- Job: hold the base of a bench machine at a fixed height above its rubber feet.
- Datum: the bench, z = 0.
- Above: an aluminium profile with its flat underside at z = 55. A 6.2 mm groove runs along it, centred on the leg, and accepts M5 slide-in nuts. The profile's inner edge is 10 mm from the groove's middle.
- Below: a rubber foot, 30 mm across at its top face at z = 15, with a 5.4 mm hole on the axis and a steel washer inside.
- Room: the front two pass through a 27 mm hole in a sheet floor at z = 18.
- Load: the loaded machine weighs 530 N. On an uneven bench two legs may carry it all, 265 N each.
- Indoors, in view.
- 1,200 a year, four per machine.

The gap between foot and profile fixes the length at 40 mm. A plain sleeve fills it. One long M5 screw passes through foot and leg into a nut in the groove, so the leg needs no thread of its own and only a 5.5 mm bore.

The outside is 25 mm. That spans the 6.2 mm groove with over 5 mm of land on both sides, stays inside the 30 mm foot, and leaves 1 mm all round in the sheet floor. It stands 2.5 mm past the profile's inner edge, which does no harm at this load. Strength doesn't decide it: 265 N on 467 mm² is 0.6 MPa.

It is turned from 25.4 mm 6061 bar, drilled and parted off, then anodised black. Small 0.5 mm chamfers break the outer edges. Both ends are alike, so it can't be fitted upside down.

CAD program (CadQuery, mm):

```python
"""Leg. Its lower end is at z = 0 here, 15 mm above the bench."""

import cadquery as cq

CLEAR = {2: 2.4, 3: 3.4, 4: 4.5, 5: 5.5}
BASE_TOP = 95
BASE_LOW = BASE_TOP - 40
LEG_D = 25
FOOT_H = 15

outside = LEG_D
inside = CLEAR[5]
length = BASE_LOW - FOOT_H
edge = 0.5

result = (
    cq.Workplane("XY")
    .circle(outside / 2)
    .circle(inside / 2)
    .extrude(length)
    .edges("%CIRCLE")
    .edges(cq.selectors.RadiusNthSelector(-1))
    .chamfer(edge)
)
```
